Please close the open end of a folded sheet-steel cabinet. The cabinet body is a C-shaped trough of 2 mm steel DC01. Seen from its end, with the datum at its lower back corner, it measures 220 forward and 354 up outside. All four of its outer corners have a radius of 4. Its front is open between two lips, 20 high, at bottom and top. At each end a door jamb, an upright strip 43 wide and 2 thick, stands between the lips and flush with them; it is welded to them and to the wall's inner face. The wall goes at both ends, left and right.

The wall also helps to carry a door of about 3.5 kg, 650 wide, by two 8 mm thick steel arms. They are attached to its inner face near the front edge, 58 and 290 above the datum. Beyond the end there are 25 mm free.

The joint has to keep out dust and splashes, and people brush past the outer face. The cabinet is powder-coated when complete. 160 a year.

I set the wall on the trough's end instead of into it. The joint then runs round the outline, where it can be welded from outside and needs no flange or sealant.

So the wall is a flat plate of 220 x 354 with corner radii of 4, flush with the trough all round. It is laser-cut from DC01, 2 mm thick like the trough, so both sides of the weld heat alike.

The door's weight, 34 N at about 325 from its hinges, makes 11 N m. Over the 232 between the arms this is a pull of under 50 N at each. It acts close to the front edge, where the jamb and the lips hold the sheet, so 2 mm is enough.

Without bends or holes the plate fits either end. Only its outer face's edge gets a 0.4 chamfer, as hands reach it; the inner edge stays square against the trough.

The model, in CadQuery:

```python
"""Cabinet side. The origin is in the middle of the plate, y is up, and its outer face looks toward +z."""

import cadquery as cq

BEAM_Y = 560
EDGE_BREAK = 0.4  # ground off the free cut edges of plates that are too large to tumble
CABINET_LOW = 42
CABINET_TOP = 396
CABINET_Y = 800
CABINET_H = CABINET_TOP - CABINET_LOW
DOOR_D = 17
DOOR_GAP = 3
CABINET_D = CABINET_Y - DOOR_D - DOOR_GAP - BEAM_Y
CABINET_T = 2

result = (
    cq.Workplane("XY")
    .box(CABINET_D, CABINET_H, CABINET_T)
    .edges("|Z")
    .fillet(2 * CABINET_T)
    .faces(">Z")
    .edges()
    .chamfer(EDGE_BREAK)
)
```
